The bending joint of a welding robot's wrist swings between two prongs 128 mm apart and must leave the middle free for a torch cable. From the point where the bend axis meets the tool axis: on the right, a reducer's fixed 63 mm case ends at 56 mm and its 38 mm hub at 53 mm, with six M5 threads on 22 mm and a 4 mm pin 15 mm out; on the left, a flanged pivot with a 32 mm spigot and four M4 screws on 40 mm seats at 62 mm; ahead, at 58 mm, a 124 by 112 mm head takes four M5 screws at ±46 across, ±40 up, and two 5 mm pins at ±46 up. A gear shaft parallel to the tool axis, 44 mm to the left, runs in bearings of 28 and 30 mm outside diameter at 18 to 26 and 49 to 58 mm; its 26.4 mm mitre gear meets the pivot's in a greased room, and a turning 52 mm sleeve on the tool axis needs a seal; the bend drive peaks at 44 N m, and 3,000 are needed yearly.

The cable wants an open middle, so the body is a yoke: two ears 52 mm apart, joined ahead by a plate 14 mm thick with a bore on the tool axis. It is sand-cast in A356 and heat-treated, with the ears' outer faces at 62 mm, 2 mm clear of each prong. The pattern parts level with the tool axis and draws up and down. Upright, the ears' inner faces and the plate's back would drag at the sand, and a sharp corner between them would break it, so they lean 1.5° each way from the parting and meet in a 3 mm fillet. That thins the ears by 1.2 mm and the plate by 1.5 mm at top and bottom. The machined faces get their draft on top of their stock.

The right ear has an 8 mm floor against the reducer's hub. Its screws are driven from inside, and the 32 mm bore for the pivot in the left ear lies in line, so screws and key come in through there. They are of class 12.9, and by friction they hold about 6 × 11.7 kN × 0.15 × 11 mm = 116 N m, 2.6 times the peak. Bare heads would press on the casting at 355 MPa, so a 4 mm steel ring, 30.8 mm across, goes in under them and brings that down to about 130 MPa.

The left ear also houses the gear shaft. Its two seats are bored from the front, the larger first, so they share one axis. Grease ports above and below reach the room where the mitre gears meet. A 4 mm thick sealing cap, pressed into the inner end of the pivot's bore once the reducer's screws are tight, shuts that room from the cable. It stands up to 0.4 mm proud at top and bottom, where the ear leans away. The sleeve's seal lies in a closed groove, 2 mm wide, in the front bore.

The model, in CadQuery:

```python
"""Wrist body."""

import math
import cadquery as cq


def ring(circle, count, first=0, about=(0, 0)):
    """Points spaced evenly on a bolt circle."""
    turns = [math.radians(first + 360 * k / count) for k in range(count)]
    return [(about[0] + circle / 2 * math.cos(t), about[1] + circle / 2 * math.sin(t)) for t in turns]


def polar(radius, angle, about=(0, 0)):
    return ring(2 * radius, 1, angle, about)[0]


def grid(us, vs, about=(0, 0)):
    return [(about[0] + u, about[1] + v) for u in us for v in vs]


def oblong(u0, u1, v0, v1, r):
    """The sketch of a rounded rectangle."""
    centre = ((u0 + u1) / 2, (v0 + v1) / 2)
    return cq.Sketch().push([centre]).rect(u1 - u0, v1 - v0).reset().vertices().fillet(r)


CENTRE = [(0, 0)]
DRAFT, LEAD = 1.5, 0.5
SNUG = 0.006
PITCH = {3: 0.5, 4: 0.7, 5: 0.8, 6: 1, 8: 1.25, 10: 1.5, 12: 1.75, 16: 2}
TAP_DRILL = {3: 2.5, 4: 3.3, 5: 4.2, 6: 5, 8: 6.8, 10: 8.5, 12: 10.2, 16: 14}
CLEAR = {3: 3.4, 4: 4.5, 5: 5.5, 6: 6.6, 8: 9, 10: 11}
BEND_DOWEL = (4, 10)
WAVE_PILOT = 63
WAVE_HUB = 38
WAVE_HEIGHT = 19
WAVE_OUT_HOLES = ring(22, 6)
WAVE_OUT_SCREW = 5
BEARINGS = {"6001": (12, 28, 8), "6200": (10, 30, 9)}
SEATS = {name: sizes[1] - SNUG for name, sizes in BEARINGS.items()}
SLEEVE_SEAL = (52, 1.5, 54.5)
PRONG_SEAT = 72
EAR_OUTLINE, EAR_INSIDE, EAR_FACE = [(0, 0, 45), (50, -24, 6), (50, 24, 6)], 26, 62
EAR_PAD, EAR_PAD_TOP = oblong(-8, 6, -56, -33, 3), 48
YOKE_CORE = 48
YOKE_BACK = 44
YOKE_FRONT = 58
YOKE_FILLET = 3  # between the ears' inner faces and the plate's back
YOKE_HOLES = grid((-46, 46), (-40, 40))
YOKE_DOWELS = grid((0,), (-46, 46))
SLEEVE_GROOVE = (52, 54)  # shut on both sides; the sleeve's ground land runs at least 4.5 past it either way
TRANSFER_AT = (1 * (70 + 18) / 2, 0)  # module and teeth of the flange gear and the twist pinion
TRANSFER_BEARINGS = (18, 49)
TRUNNION_PILOT = 32
TRUNNION_HOLES = [ring(40, 6)[k] for k in (1, 2, 4, 5)]
BEND_PIN = polar(15, 30)
BEND_FACE, BEND_SCREW_SEAT = WAVE_HEIGHT - PRONG_SEAT, -45


def front(x):
    """A workplane that looks ahead, with y and z as its axes."""
    return cq.Workplane("YZ", origin=(x, 0, 0))


def right(y):
    """A workplane that looks to -y, with x and z as its axes."""
    return cq.Workplane("XZ", origin=(0, y, 0))


def left(y):
    """A workplane that looks to +y, with x and -z as its axes."""
    return cq.Workplane(cq.Plane((0, y, 0), (1, 0, 0), (0, 1, 0)))


def spun(face, points, profile):
    """Revolves a closed profile of (diameter, level) points at each point of a face."""
    tool = (
        cq.Workplane("XZ")
        .polyline([(d / 2, level) for d, level in profile])
        .close()
        .revolve(360, (0, 0), (0, 1))
        .val()
    )
    return face.pushPoints(points).eachpoint(lambda loc: tool.moved(loc), True)


def drill_point(d):
    return d / 2 / math.tan(math.radians(70))


def bore(face, points, d, depth, lead):
    """A flat-bottomed bore with a lead-in chamfer."""
    return spun(face, points, [(0, 0), (d + 2 * lead, 0), (d, -lead), (d, -depth), (0, -depth)])


def drill(face, points, d, depth):
    return spun(face, points, [(0, 0), (d, 0), (d, -depth), (0, -depth - drill_point(d))])


def tap(face, points, d, depth):
    core, deep = TAP_DRILL[d], depth + 2.5 * PITCH[d]
    return spun(
        face,
        points,
        [(0, 0), (d, 0), (d, -depth), (core, -depth), (core, -deep), (0, -deep - drill_point(core))],
    )


def room(u0, u1, v0, v1, r):
    """A room that widens by the draft, up and down from the parting at z = 0."""
    reach = 60
    by = reach * math.tan(math.radians(DRAFT))
    half = (
        cq.Workplane("XY", origin=(0, 0, -reach))
        .placeSketch(oblong(u0 - by, u1 + by, v0 - by, v1 + by, r + by))
        .extrude(reach, taper=DRAFT)
    )
    return half.union(half.mirror("XY"))


# The leaning faces are cut from blocks that stand 0.1 over them.
plate = (
    front(YOKE_BACK - 0.1)
    .placeSketch(oblong(-EAR_FACE - 1.6, EAR_FACE + 1.6, -56, 56, 30))
    .extrude(YOKE_FRONT + 2 - YOKE_BACK + 0.1)
    .faces("<X").edges().fillet(5)
    .cut(room(0, YOKE_BACK, -80, 80, YOKE_FILLET))
)

# Ear: a large round joined by tangents to two corner rounds
(_, _, R), _, (u, v, r) = EAR_OUTLINE
lean = math.atan2(v, u) + math.acos((R - r) / math.hypot(u, v))
c, s = math.cos(lean), math.sin(lean)
ear = (
    right(EAR_FACE + 2)
    .moveTo(R * c, R * s)
    .threePointArc((-R, 0), (R * c, -R * s))
    .lineTo(u + r * c, -v - r * s)
    .tangentArcPoint((u + r, -v), relative=False)
    .lineTo(u + r, v)
    .tangentArcPoint((u + r * c, v + r * s), relative=False)
    .close()
    .extrude(EAR_FACE + 2 - EAR_INSIDE + 0.1)
    .faces("<Y").edges().fillet(5)
)

# The room leaves the fillets of this block
web = (
    cq.Workplane("XY", origin=(0, 0, -29))
    .placeSketch(oblong(YOKE_BACK - 6, YOKE_BACK + 6, -EAR_INSIDE - 1, EAR_INSIDE + 1, 1))
    .extrude(58)
)

ear_pad = (
    cq.Workplane("XY", origin=(0, 0, EAR_PAD_TOP - 8))
    .placeSketch(EAR_PAD)
    .extrude(8, taper=2 * DRAFT)
    .faces(">Z").edges().fillet(1)
)

yoke = (
    web.union(ear)
    .union(ear.mirror("XZ"))
    .cut(room(-60, YOKE_BACK + 0.1, -EAR_INSIDE, EAR_INSIDE, YOKE_FILLET))
    .union(plate)
    .union(ear_pad)
    .cut(front(YOKE_BACK - 1).circle(YOKE_CORE / 2).extrude(YOKE_FRONT + 2 - YOKE_BACK + 1))
)

# Flats on the front and on both ears
yoke = yoke.intersect(cq.Workplane("XY").box(2 * YOKE_FRONT, 2 * EAR_FACE, 120))

# Ahead
seal_floor = YOKE_BACK - YOKE_FILLET - 0.5  # leaves no lip of the fillets
yoke = (
    yoke.cut(bore(front(YOKE_FRONT), CENTRE, SLEEVE_SEAL[0] + 0.5, YOKE_FRONT - seal_floor, 0.3))
    .cut(bore(front(YOKE_FRONT), [TRANSFER_AT], SEATS["6200"], YOKE_FRONT - TRANSFER_BEARINGS[1], 0.3))
    .cut(front(4).center(*TRANSFER_AT).circle(SEATS["6001"] / 2).extrude(TRANSFER_BEARINGS[1] - 4))
    .cut(drill(front(YOKE_FRONT), YOKE_DOWELS, 5, 10))
    .cut(tap(front(YOKE_FRONT), YOKE_HOLES, 5, 16))
)

# Right
yoke = (
    yoke.cut(right(BEND_FACE - 2).circle((WAVE_PILOT + 3) / 2).extrude(EAR_FACE + BEND_FACE - 2))
    .cut(bore(right(BEND_FACE - 2), CENTRE, WAVE_HUB, 2, LEAD))
    .cut(drill(right(BEND_FACE), WAVE_OUT_HOLES, CLEAR[WAVE_OUT_SCREW], BEND_SCREW_SEAT + 1 - BEND_FACE))
    .cut(drill(right(BEND_FACE), [BEND_PIN], BEND_DOWEL[0], 6))
)

# Left
yoke = (
    yoke.cut(bore(left(EAR_FACE), CENTRE, TRUNNION_PILOT, EAR_FACE - EAR_INSIDE + 2, LEAD))
    .cut(left(BEND_SCREW_SEAT).circle(31 / 2).extrude(2 - EAR_INSIDE - BEND_SCREW_SEAT))
    .cut(tap(left(EAR_FACE), TRUNNION_HOLES, 4, 9.5))
)

# Grease goes in at the top and comes out below; a set screw closes each
for side in (1, -1):
    port = cq.Plane((0, TRANSFER_AT[0], side * R), (1, 0, 0), (0, 0, side))
    yoke = yoke.cut(tap(cq.Workplane(port), CENTRE, 6, 8.5)).cut(drill(cq.Workplane(port), CENTRE, 4, R - 14))

# Groove of the sleeve's seal
yoke = yoke.cut(front(SLEEVE_GROOVE[0]).circle(SLEEVE_SEAL[2] / 2).extrude(SLEEVE_GROOVE[1] - SLEEVE_GROOVE[0]))

result = yoke
```
